- Finishes the control panel on a receipt printer's front ledge, around three lamps and two keys.
- It lies in a recess in the moulded case: 70.4 × 26.4 mm, corners 3.2 mm, 0.25 mm deep. Datum is the recess's centre.
- Keys at x +1.5 and +22.5, y 0. Each is 12 × 9 mm with 2.5 mm corners, stands proud of the ledge and moves 0.3 mm. The case's openings round them are 13 × 10 mm.
- Lamps at x −24.5, y +7, 0 and −7, in 5.4 mm holes in the case. Their domes are about 3 mm across at the level of the recess.
- Fingers press here all day; expect skin grease and cleaning cloths.
- 30,000 a year, with cheap tooling.

Polyester (PET) film resists grease and wiping. At 0.25 mm thick, made up of 0.2 mm of film and 0.05 mm of adhesive, it fills the recess flush, so no edge stands up to be picked at. The outline is 70 × 26 mm with 3 mm corners, 0.2 mm clear all round, and adhesive holds it.

A steel-rule die is the cheap tool for this, but it needs about 3 mm of film between cuts. The lamps stand 7 mm apart, so their holes can be 4 mm at most. That still clears the 3 mm domes, and it hides the rims of the case's 5.4 mm holes.

The key openings match the case's, 13 × 10 mm, which leaves 0.5 mm round each key so that the film can't drag on it. The film between the two keys is 8 mm wide.

The part in OpenSCAD (millimetres):

```openscad
// Panel film.

$fn = 96;

PANEL = [69.5, 16.5];
PANEL_SIZE = [70, 26];
FILM = 0.25;
LAMPS = [for (i = [1, 0, -1]) [45, PANEL[1] + 7 * i]]; // power, select, alarm
KEYS = [[71, PANEL[1]], [92, PANEL[1]]];
KEY_SIZE = [12, 9];
KEY_HOLE = [KEY_SIZE[0] + 1, KEY_SIZE[1] + 1, 3];

module rounded_rect(width, height, r) {
    offset(r = r)
        square([width - 2 * r, height - 2 * r], center = true);
}

module key_holes() {
    for (key = KEYS)
        translate([key[0] - PANEL[0], 0])
            rounded_rect(KEY_HOLE[0], KEY_HOLE[1], KEY_HOLE[2]);
}

module film() {
    linear_extrude(height = FILM)
        difference() {
            rounded_rect(PANEL_SIZE[0], PANEL_SIZE[1], 3);
            key_holes();
            for (lamp = LAMPS)
                translate(lamp - PANEL)
                    circle(r = 2);
        }
}

film();
```
